Four wires share a gearbox with turning gears and must never touch them. 20,000 guards a year. Datum: screw axis, with z = 0 at the cover joint, front positive; mm.

- Wires: two of 1.15 under two of 1.55, on a floor at z 2.5, round the axis at radius 14.8. They end on a board tongue, 8.8 x 0.8, at x 18.85 to z −5.8. Their joints must carry no pull.
- Gears (centre, diameter, front face): (0, 0), 31.4, z −6.8, with a 12 mm hub; (−18.15, −6.25), 19.4, z −2.6; (−24.44, 5.36), 19.4, z 1.75; (−36.5, 0), 9.4, z 2.3.
- Fixing: one M3 hole at (−30.2, −13.2), seat z −0.7. The cover's floor is at z −12.35.
- Posts 6.4 across at (14.7, ±13.5).
- Housing: a bearing boss 26.2 across round the axis, back to z −0.7; a gear boss up to 6.2 across at (−18.15, −6.25), back to z −1.85; a rib between the two, y −7.3 to −4.9, back to z −0.5. Within 15.7 mm of (−36.5, 0) the floor sinks to z 4.5.
- The cover's inner walls stand at x 22.1 and y ±17.3 at the joint and lean in by 2.5° toward its floor.
- A cable grommet's ear at (−20.7, −12.7), back at z 2.5, needs backing. The grommet is moulded onto the cable's jacket, and its ears take the cable's pull.

The wires run under one gear, round the bearing and up to the board, so the guard is one moulding with three parts: lid, fence and hood. Glass-filled nylon insulates and stays stiff at 1 mm, which matters because the gears leave little room.

The lid lies at z −0.7 to −1.7, 0.9 mm clear of the second gear. The fence drops from it toward the floor and shuts off the pinion and first gear. The hood rises to z −6, 0.8 mm short of the large gear, and covers the solder joints. A slot in its roof steadies the tongue's end.

A saddle under the hood presses the 2.7 mm stack of wires into 2.6 mm. It keeps them down on the floor but is no strain relief, since tolerances can use up that 0.1 mm. A tug on the cable stops at the grommet's ears, which bear on the housing, and not at the solder.

One screw holds the lid. Two pegs reach back to the cover's floor, so the closed cover holds the hood down. A third peg backs the grommet's ear.

CAD program (FreeCAD, mm):

```python
"""Lead guard. Here z = 0 is the lid's front face, which lies at z -0.7 from the brief's datum; x and y are the brief's."""

import FreeCAD as App
import Part
from FreeCAD import Vector
from math import atan2, cos, degrees, radians, sin, tan

PLASTIC_DRAFT = 0.7
TUBE_SIDE = 22
M3_CLEAR = 3.4
BOX_R = 20
SOCKET_WALL = 2.8
BOX_SIDE = TUBE_SIDE + SOCKET_WALL
FLOOR_Z = 2.5
WELL_Z = 4.5
BOSS_BACK_Z = -0.7
POST_HOLES = [(14.7, 13.5), (14.7, -13.5), (-13.8, 13.8), (-43.3, 11.8), (-43.3, -11.8)]
WALL = 2.7
ENTRY = (-16.6, -12.7)
ENTRY_Z = 4.5
FLANGE_T = 2
EARS_L = 11
FLARE_D = 5.4
GUARD_X, GUARD_Y, GUARD_T, GUARD_INSET, GUARD_BORE, FENCE_END = -33.3, -4.9, 1, WALL + 0.5, 20, (-22.4, -10.3)
GUARD_SCREW = (-30.2, -13.2)
HOOD_X, HOOD_Y, HOOD_Z = 7.5, 10, -6
PEG_D, COVER_PEGS = 1.8, [(18.5, 7.5), (18.5, -7.5)]  # the cover holds the hood down by two pegs; a third backs the grommet
GROMMET_PEG = ENTRY[0] - (EARS_L + FLARE_D) / 4, ENTRY[1]
DUCT_R, SADDLE_W, SADDLE_GAP = 14.8, 3.1, 2.6  # a saddle presses the wires onto the floor, between bearing boss and post
MODULE = 0.6
PINION_N = 13
OUTPUT_N = 51
COMPOUND_W = 9
GEAR_Z = (1.75, -2.6)
AXLE_BOSS_D = 6.2
SHIM_T, END_PLAY = 0.5, 0.25
THRUST_Z = [(z + END_PLAY + SHIM_T, z - COMPOUND_W - END_PLAY - SHIM_T) for z in GEAR_Z]
LAST_CENTRES = MODULE * (PINION_N + OUTPUT_N) / 2
AXLE_ANGLE = 199
BOARD_X = 18.45
BOARD_T = 0.8
TAB_W = 8.8

UP = Vector(0, 0, 1)


def polar(r, angle, about=(0, 0)):
    return about[0] + r * cos(radians(angle)), about[1] + r * sin(radians(angle))


def bearing_of(start, end):
    return degrees(atan2(end[1] - start[1], end[0] - start[0]))


SECOND_AXLE = polar(LAST_CENTRES, AXLE_ANGLE)
SADDLE_ANGLE = bearing_of((0, 0), POST_HOLES[1])


def narrowing(start, end, draft=PLASTIC_DRAFT):
    """How far a drafted wall leans in from one z to another."""
    return abs(end - start) * tan(radians(draft))


def rounded_rectangle(x0, x1, y0, y1, corner, z):
    arcs = []
    for x, y, angle in (
        (x1 - corner, y1 - corner, 0),
        (x0 + corner, y1 - corner, 90),
        (x0 + corner, y0 + corner, 180),
        (x1 - corner, y0 + corner, 270),
    ):
        arcs.append([Vector(*polar(corner, angle + turn, (x, y)), z) for turn in (0, 45, 90)])
    edges = []
    for i, arc in enumerate(arcs):
        edges.append(Part.Arc(*arc).toShape())
        edges.append(Part.LineSegment(arc[2], arcs[(i + 1) % 4][0]).toShape())
    return Part.Wire(edges)


def oblong(x0, x1, y0, y1, corner, start, end, draft=0):
    """A block with rounded corners from one z to another; it narrows by the draft."""
    d = narrowing(start, end, draft)
    near = rounded_rectangle(x0, x1, y0, y1, corner, start)
    far = rounded_rectangle(x0 + d, x1 - d, y0 + d, y1 - d, corner - d, end)
    return Part.makeLoft([near, far], True, True)


def peg(d, place, start, end):
    """A round peg from one z to another; it narrows by the draft."""
    way = UP if end > start else -UP
    return Part.makeCone(d / 2, d / 2 - narrowing(start, end), abs(end - start), Vector(*place, start), way)


def round_end(body, z, r):
    """Rounds the edges that lie at a z."""
    return body.makeFillet(r, [e for e in body.Edges if abs(e.CenterOfMass.z - z) < 0.01])


def hood(inset=0):
    """The guard's hood round the output gear's hub; with an inset, the room inside it."""
    bottom, top, roof = GUARD_INSET + inset - BOX_R, HOOD_Y - inset, HOOD_Z - BOSS_BACK_Z + inset
    body = oblong(inset - HOOD_X, BOX_SIDE - GUARD_INSET - inset, bottom, top, 1.5 - inset, 0, roof, PLASTIC_DRAFT)
    body = body.cut(oblong(-BOX_R, HOOD_X + inset, HOOD_Y - BOX_R / 2, HOOD_Y + BOX_R / 2, 1, roof, 0, PLASTIC_DRAFT))
    # the bore's seam is turned to the open side
    bore = peg(GUARD_BORE + 2 * inset, (0, 0), roof, 0).rotated(Vector(0, 0, 0), UP, 180)
    return round_end(body.cut(bore), roof, 0.4)


def fence_outline(z, inset=0):
    """The L-shaped fence, with a 1 mm fillet in its inner corner."""
    fence_x, fence_y = FENCE_END
    x0, x1 = GUARD_X + inset, GUARD_X + GUARD_T - inset
    y0, y1 = GUARD_Y - GUARD_T + inset, GUARD_Y - inset
    end_x, end_y = fence_x - inset, fence_y + inset
    centre = GUARD_X + GUARD_T + 1, GUARD_Y - GUARD_T - 1
    arc = [Vector(*polar(1 + inset, angle, centre), z) for angle in (180, 135, 90)]
    before = Part.makePolygon([Vector(end_x, y0, z), Vector(end_x, y1, z), Vector(x0, y1, z),
                               Vector(x0, end_y, z), Vector(x1, end_y, z), arc[0]])
    return Part.Wire(before.Edges + [Part.Arc(*arc).toShape(), Part.LineSegment(arc[2], Vector(end_x, y0, z)).toShape()])


(post_x, post_y), roof = POST_HOLES[1], HOOD_Z - BOSS_BACK_Z
notch = -post_y - HOOD_Y

lid_y = GUARD_INSET - BOX_R
lid = Part.makeBox(-GUARD_X, GUARD_Y - lid_y, GUARD_T, Vector(GUARD_X, lid_y, -GUARD_T))
for d, place in ((GUARD_BORE, (0, 0)), (AXLE_BOSS_D, SECOND_AXLE), (M3_CLEAR, GUARD_SCREW)):
    lid = lid.cut(Part.makeCylinder(d / 2, GUARD_T, Vector(*place, -GUARD_T)))

fence_top = WELL_Z - BOSS_BACK_Z - 0.4
fence = Part.makeLoft([fence_outline(0), fence_outline(fence_top, narrowing(0, fence_top))], True, True)

guard = lid.fuse(fence).fuse(hood()).removeSplitter()
guard = guard.cut(hood(GUARD_T))
guard = guard.cut(oblong(post_x - notch, post_x + BOX_R, post_y - 3 * notch, post_y + notch, notch, roof, 0, PLASTIC_DRAFT))  # clears the post
guard = guard.cut(oblong(BOARD_X - 0.4, BOARD_X + BOARD_T + 0.4, -(TAB_W + 1) / 2, (TAB_W + 1) / 2, 0.3, roof, roof + GUARD_T))  # takes the tongue's end

saddle_top = FLOOR_Z - SADDLE_GAP - BOSS_BACK_Z
saddle = oblong(DUCT_R - SADDLE_W / 2, DUCT_R + SADDLE_W / 2, -0.8, 0.8, 0.6, roof + GUARD_T, saddle_top, PLASTIC_DRAFT)
saddle = round_end(saddle, saddle_top, 0.3).rotated(Vector(0, 0, 0), UP, SADDLE_ANGLE)
cover_pegs = [peg(PEG_D, place, roof, THRUST_Z[1][1] - BOSS_BACK_Z) for place in COVER_PEGS]
grommet_top = ENTRY_Z - FLANGE_T - BOSS_BACK_Z
grommet_peg = round_end(peg(PEG_D, GROMMET_PEG, 0, grommet_top), grommet_top, 0.4)

result = guard.multiFuse([saddle, grommet_peg] + cover_pegs).removeSplitter()
Part.show(result)
```
